- Props a small camera bracket that sticks out ahead of a field robot's boom, so that the pictures don't shake.
- Datum: front face of a vertical 25 mm square post.
- Two level arms, 25 mm square, run 217 mm forward from the datum. They lie side by side with a 25 mm gap between them.
- A plate with about 1 kg of cameras closes the arms' front ends.
- The prop starts on the post's front face, centred 101 mm below the arms' centre line, and joins the arms near their front.
- Load: about 30 N at the plate in a 3 g bump. Stiffness matters more than strength.
- Rain and frost; all neighbours are aluminium.
- 10 a year.

The gap between the arms suggests the section: a 25 mm square tube just fills it and can be welded to both inner faces. There is no play, so the arms are clamped against the prop before any of the three is welded. With 3 mm walls in 6061-T6 it is far stronger than 30 N requires, and it welds to the other tubes without a change of alloy.

Rising 101 mm over the reach available gives 27 degrees. At 220 mm long, the prop's upper end lies fully between the arms, about 196 mm ahead of the post and clear of the camera plate. That end is cut square, because it is welded along its sides and needs no fitted face. The foot is mitred at 27 degrees to sit flat on the post.

The upper end stays open, so rain can run in. A 4 mm hole in the underside, 15 mm from the foot along the centre line and 21 mm from the foot's lower edge, lets most of it out before it can freeze. About 1 ml stays below the hole, with room above it to swell.

CAD program (CadQuery, mm):

```python
"""Arm strut. z runs forward and up along its axis, from the middle of its foot on the post's front face; +y is its upper side."""

import math
import cadquery as cq

VENT, VENT_AT = 4, 15  # drain hole: diameter, and distance from the foot along the axis


def tan(degrees):
    return math.tan(math.radians(degrees))


BOOM_TUBE = 25, 25, 3, 3.5
STRUT_ANGLE = 27
STRUT_L = 220


def box_tube(section, start, end, start_mitre=0, end_mitre=0):
    """A length of rectangular tube along z; a mitre's cut rises with y."""
    w, h, wall, radius = section
    blank = cq.Workplane("XY").workplane(offset=start - h)
    length = end - start + 2 * h
    outer = blank.rect(w, h).extrude(length).edges("|Z").fillet(radius)
    bore = blank.rect(w - 2 * wall, h - 2 * wall).extrude(length).edges("|Z").fillet(radius - wall)
    a, b = h * tan(start_mitre), h * tan(end_mitre)
    side = (
        cq.Workplane("YZ")
        .polyline([(-h, start - a), (h, start + a), (h, end + b), (-h, end - b)])
        .close()
        .extrude(w, both=True)
    )
    return outer.cut(bore).intersect(side)


strut = box_tube(BOOM_TUBE, 0, STRUT_L, STRUT_ANGLE)

# drain in the underside
drain = cq.Workplane("XZ").center(0, VENT_AT).circle(VENT / 2).extrude(BOOM_TUBE[1])

result = strut.cut(drain)
```
